Two air actuators on a compressor head must work together, so one pilot signal has to reach both. This part carries it from the first to the second. 1,000 a year.

Datum: midway between the two fittings, at the height of their tube axes; X across, Y to the back, Z up.
- Fittings: at X -41 and +41, both opening towards +Y. The tube's ends stop at Y 9.5.
- Joints: compression fittings and nuts for 1/4 in tube, with reducing sleeves for 6 mm tube. The tightened nuts reach Y 22.5, and the tube must be straight inside them.
- The fittings are already fixed when the tube goes in.
- Actuator covers: 28 mm radius round each fitting's axis, from Z -12 down; their domes and screw heads stand up to Z -9.
- Room: up to Y 50.
- Air at 8 bar, a hot head, steady vibration.

With both fittings fixed and facing backwards, a U-shaped tube can slide into the two sockets together from behind. Soft copper suits it: it bends tightly, the sleeves bite into it, and it gives a little when the fittings don't quite line up.

The tube is 6 mm outside with a 1 mm wall. At 8 bar the wall sees 0.8 × 2 / 1 = 1.6 MPa, so pressure doesn't set its thickness.

Three bends share one 9.5 mm radius, so one former makes them all. The shorter straight end runs 13.4 mm from its socket's floor, to Y 22.9, just past the nut. The other is about 21 mm long.

The cross run passes behind the covers and reaches about Y 43, inside the limit of 50. Near the first fitting it dips by about 19 mm and then climbs to the second.

The model, in build123d:

```python
"""Link tube. The brief's datum lies at X 0, Y 24, Z 100.8 here; the axes point the same way."""

from build123d import *

VALVE_X = 41
VALVE_Y = 24
BOSS_Z = 44.5
GASKET_T = 0.5
BODY_H = 35
COVER_T = 8
DOME_H = 3
DIAPHRAGM_T = 1
SQUEEZE = 0.2
SOCKET_FLOOR = 9.5
RISE = 9
TUBE_D, TUBE_WALL, TUBE_R = 6, 1, 9.5  # the link is stock 6 mm tube in reducing sleeves, on the tightest bend that it bears
CAP_Z = BOSS_Z + GASKET_T
DIAPHRAGM_Z = CAP_Z + BODY_H
COVER_Z = DIAPHRAGM_Z + DIAPHRAGM_T - SQUEEZE
TUBE_Z = COVER_Z + COVER_T + DOME_H + RISE
TUBE_PATH = [(-VALVE_X, VALVE_Y + SOCKET_FLOOR, TUBE_Z),
             (-VALVE_X, 53.5, TUBE_Z),
             (-32, 62, 80),
             (VALVE_X, 64, TUBE_Z),
             (VALVE_X, VALVE_Y + SOCKET_FLOOR, TUBE_Z)]
CUT = Mode.SUBTRACT

with BuildPart() as tube:
    with BuildLine() as path:
        FilletPolyline(*TUBE_PATH, radius=TUBE_R)
    with BuildSketch(Plane(TUBE_PATH[0], z_dir=(0, 1, 0))):
        Circle(TUBE_D / 2)
        Circle(TUBE_D / 2 - TUBE_WALL, mode=CUT)
    sweep(path=path.line)

result = tube.part
```
